- A diffusing window over three small lamps on each front corner of a robot's white shell, seen at a slant by people nearby. A deck 36 mm above the shell's top hides the lamps from straight above.
- Datum: x forward from the wheel axle, y out from the centreline. The shell's top is flat here.
- Lamp domes, 4 mm across, stand at 163.7/178.7, 170.5/174.5 and 177.3/170.3. They end 0.5 mm below the shell's surface, each in a 5 mm hole through the shell.
- The shell's rim follows an arc of 75 mm radius about 137/121. Its edge is rounded at 7 mm, so the flat ends at 68.8 mm radius.
- A separate front cover reaches 147 out; stay off it.
- Indoor use, 10 to 35 °C; wiped with a damp cloth.
- 200 a year, for left and right corners alike.

The lamps end below the surface, so the window can be a flat piece lying on the shell. It is laser-cut from 1.5 mm opal acrylic, which softens the lamps' glare, and needs no tool. They still show as three soft spots, as they stand 8 mm apart and only 2 mm under the window's face.

The outline is a slim blade about 68 mm long and 12 mm at its widest, pointed at both ends. Its outer side is rounded at 45 mm radius to follow the shell's corner. It runs up to 1.6 mm past the flat, over a gap of at most 0.2 mm that the glue fills. The inner edge passes 4.4 mm from the foremost dome's centre, so the blade laps every hole by at least 1.9 mm. A blade 10 mm wide, with its inner corner at 172/171, would pass at 2.2 mm. That covers the dome's 2 mm radius but not its hole's 2.5 mm: a crescent 0.3 mm wide would stay open to light and damp. The forward tip ends 154 mm out, 7 mm clear of the front cover.

A flat piece without a front or back can be turned over, so one cut shape serves both corners. Glue holds it; screws would show and cast shadows.

The part in CadQuery (millimetres):

```python
"""Corner light."""

import math
import cadquery as cq

CORNER_LIGHT = [(140, 187.5), (172, 187.5), (199, 154), (172, 168)]  # the inner edge laps the lamps' holes by 1.9
CORNER_LIGHT_R = 45  # the two middle corners
CORNER_LIGHT_T = 1.5


def rounding(before, corner, after, r):
    """The two ends of the arc of radius r that rounds a corner."""
    p = cq.Vector(*corner)
    back, on = (cq.Vector(*before) - p).normalized(), (cq.Vector(*after) - p).normalized()
    reach = r / math.tan(back.getAngle(on) / 2)
    return (p + back * reach).toTuple()[:2], (p + on * reach).toTuple()[:2]


inner_end, outer, tip, inner = CORNER_LIGHT
outer_arc = rounding(inner_end, outer, tip, CORNER_LIGHT_R)
inner_arc = rounding(tip, inner, inner_end, CORNER_LIGHT_R)

lens = (
    cq.Workplane("XY")
    .moveTo(*inner_end)
    .lineTo(*outer_arc[0])
    .tangentArcPoint(outer_arc[1], relative=False)
    .lineTo(*tip)
    .lineTo(*inner_arc[0])
    .tangentArcPoint(inner_arc[1], relative=False)
    .close()
    .extrude(CORNER_LIGHT_T)
)

result = lens
```
